A vacuum valve's door hangs on this pin, which must be fixed in the door's cross bar and able to turn a few degrees in a yoke while the door is being set. From the pin's middle, the bar has a 22 mm bore through a hub that ends 15.3 mm to each side, and the yoke's two 22 mm cradles run from 15.5 to 34 mm on each side. Closing puts 6.75 kN across the pin from the yoke to the bar in every cycle; 400 pins are made a year.

One pin needs two fits. The middle 28 mm is ground to 22.04 mm, a press in the bar's bore, so nothing works loose in the vacuum. Both ends are 21.92 mm and turn freely in the cradles until they are clamped. They also slip through the bore, so only the middle has to be pressed, and 1 mm tapers lead it in.

The length is 68 mm, flush with the yoke's outer faces.

Each cradle carries 3.4 kN, centred 24.75 mm from the middle. With the bar's load spread over the land, the moment at the middle is 3,375 × (24.75 − 7) = 60 N m, and the stress 57 MPa. Tempered 420 stainless carries that easily and gives a hard surface against the yoke.

It is turned from both ends with grinding stock, then ground.

The part in FreeCAD (millimetres):

```python
"""Pivot pin."""

import FreeCAD as App
import Part
from FreeCAD import Vector

CLAMP_PLAY = 0.08
PRESS = 0.04
YOKE_W = 68
PIN_D = 22
JOURNAL_D = PIN_D - CLAMP_PLAY
PIN_LAND = 28
PIN_CHAMFER = 1

# The (r, z) corners of the turned half section, from bottom to top
PIN_OUT = [
    (0, -YOKE_W / 2),
    (JOURNAL_D / 2 - PIN_CHAMFER, -YOKE_W / 2),
    (JOURNAL_D / 2, -YOKE_W / 2 + PIN_CHAMFER),
    (JOURNAL_D / 2, -PIN_LAND / 2 - 1),
    ((PIN_D + PRESS) / 2, -PIN_LAND / 2),
    ((PIN_D + PRESS) / 2, PIN_LAND / 2),
    (JOURNAL_D / 2, PIN_LAND / 2 + 1),
    (JOURNAL_D / 2, YOKE_W / 2 - PIN_CHAMFER),
    (JOURNAL_D / 2 - PIN_CHAMFER, YOKE_W / 2),
    (0, YOKE_W / 2),
]

points = [Vector(r, 0, z) for r, z in PIN_OUT]
section = Part.Face(Part.makePolygon(points + points[:1]))
pin = section.revolve(Vector(0, 0, 0), Vector(0, 0, 1), 360)

result = pin
Part.show(result)
```
